- The fixed half of a drone's outrunner motor: it holds bearings and stator, and stands on a flat lid.
- Datum: the lid's face, on the shaft's axis; heights upward, in mm.
- Bearings 6001 (28 outside, 8 wide) at heights 4 to 12 and 18.5 to 26.5. A wave washer, 1.4 high, preloads the upper from below.
- Stator: bore 36, from 10 to 30; its windings lie beyond radius 35 and reach down to 7.2.
- The rotating magnet ring, 106 across, starts at 8.5.
- Lid: a 27.9 mm spigot, 3.5 high; M4 screws at (±13, ±26.5); a 26 x 10 plug standing at x = -32, long side across. The lid covers x from -75 to 35.5 and y to ±32.
- Loads: 260 N upward through the shaft, 10 N m on the stator.
- Cooling air enters from below. Dust, spray.
- 8,000 a year.

Bearings and stator must share one axis, and heat must get out, so this is an aluminium part. Die casting suits 8,000 a year and forms the windows; only the foot and the seats are turned.

A central tower carries the stator outside and the bearings inside, with 4 mm of wall between. A shoulder 5.1 mm thick, bored 25 mm, parts the bearings. The lower one sits under it, so the rotor's 260 N presses it on metal. The wave washer lies on top and loads the upper one. The lower seat runs on to the foot, where the lid's spigot enters and centres the motor.

The stator is bonded on. At 10 N m the glue carries 556 N over some 2,000 mm², about 0.3 MPa.

The floor is 3 mm thick, with 11 air windows under the windings; the twelfth place is the plug's. The lid blocks the two beside the plug, and the inner corners of some others. The rim ends 1 mm below the magnet ring. Four bosses give the M4 screws 8 mm of thread.

CAD program (CadQuery, mm):

```python
"""Motor base. The lid's face, from which the brief counts heights, is at z = 33.5 (LID_Z)."""

import math
import cadquery as cq

CAST_DRAFT = 2
SCREW_Y = 26.5
MOTOR_X = (-13, 13)
LID_Z = 33.5
PHASE_X = -32
PHASE_PLUG = (26, 10)
MOTOR_D = 106
RING_Z = (42, 66.5)
INLET_R, INLETS, INLET_ANGLE = (38, 48.5), 12, 22  # windows under the windings
STATOR_BORE = 36
STATOR_Z = (43.5, 63.5)
BEARING_D, BEARING_W, BEARING_Z, TOWER_Z, TOWER_BORE = 28, 8, (37.5, 52), 61.8, 25  # 6001
BEARING_SEAT = BEARING_D + 0.02
WAVE_WASHER = (27.6, 23, 0.3, 1.4)  # outside, inside, sheet and working height
TOWER_SHOULDER = (BEARING_Z[0] + BEARING_W, BEARING_Z[1] - WAVE_WASHER[3])  # the lower bearing is bonded under it and takes the thrust; the upper floats on the wave washer that lies on it


def tan(angle):
    return math.tan(math.radians(angle))


MOTOR_SCREWS_AT = [(x, side * SCREW_Y) for x in MOTOR_X for side in (1, -1)]


def phase_hole(start, end, draft=CAST_DRAFT):
    """The way for the motor's plug, at its size where it ends."""
    more = 0.3 + 2 * abs(end - start) * tan(draft)
    return (
        cq.Workplane("XY", origin=(PHASE_X, 0, start))
        .slot2D(PHASE_PLUG[0] + more, PHASE_PLUG[1] + more, 90)
        .extrude(end - start, taper=draft)
    )


def inlets():
    """The windows in the motor's base, all round but at the plug."""
    (inner, outer), half = INLET_R, tan(INLET_ANGLE / 2)
    window = (
        cq.Workplane("XY", origin=(0, 0, LID_Z + 5))
        .polyline([(inner, -inner * half), (outer - 1, -outer * half), (outer, 0), (outer - 1, outer * half), (inner, inner * half)])
        .close()
        .extrude(-6, taper=3)
    )
    return [window.rotate((0, 0, 0), (0, 0, 1), 180 + k * 360 / INLETS) for k in range(1, INLETS)]


def make_motor_base():
    r, seat, tower = MOTOR_D / 2 - 1, BEARING_SEAT / 2, STATOR_BORE / 2 - 0.02
    under, over = TOWER_SHOULDER
    inside = [(seat + 0.5, TOWER_Z), (seat, TOWER_Z - 0.5), (seat, over), (TOWER_BORE / 2, over), (TOWER_BORE / 2, under),
              (seat, under), (seat, LID_Z + 0.5), (seat + 0.5, LID_Z)]
    outside = [(r - 5, LID_Z), (r, LID_Z + 4), (r - 0.15, RING_Z[0] - 1), (r - 2.2, RING_Z[0] - 1), (r - 2.5, LID_Z + 5), (r - 5.5, LID_Z + 3),
               (20.4, LID_Z + 3), (20, STATOR_Z[0]), (tower, STATOR_Z[0]), (tower, TOWER_Z - 0.5), (tower - 0.5, TOWER_Z)]
    base = cq.Workplane("XZ").polyline(inside + outside).close().revolve(360, (0, 0, 0), (0, 1, 0))

    bosses = (
        cq.Workplane("XY", origin=(0, 0, LID_Z + 2))
        .pushPoints(MOTOR_SCREWS_AT)
        .circle(8.6 / 2)
        .extrude(RING_Z[0] - 0.5 - (LID_Z + 2), taper=CAST_DRAFT)
    )
    base = base.union(bosses).cut(phase_hole(LID_Z + 4, LID_Z - 1))
    for window in inlets():
        base = base.cut(window)

    screws = (
        cq.Workplane("XY", origin=(0, 0, LID_Z))
        .pushPoints(MOTOR_SCREWS_AT)
        .circle(4 / 2)
        .extrude(RING_Z[0] - LID_Z)
    )
    return base.cut(screws)


result = make_motor_base()
```
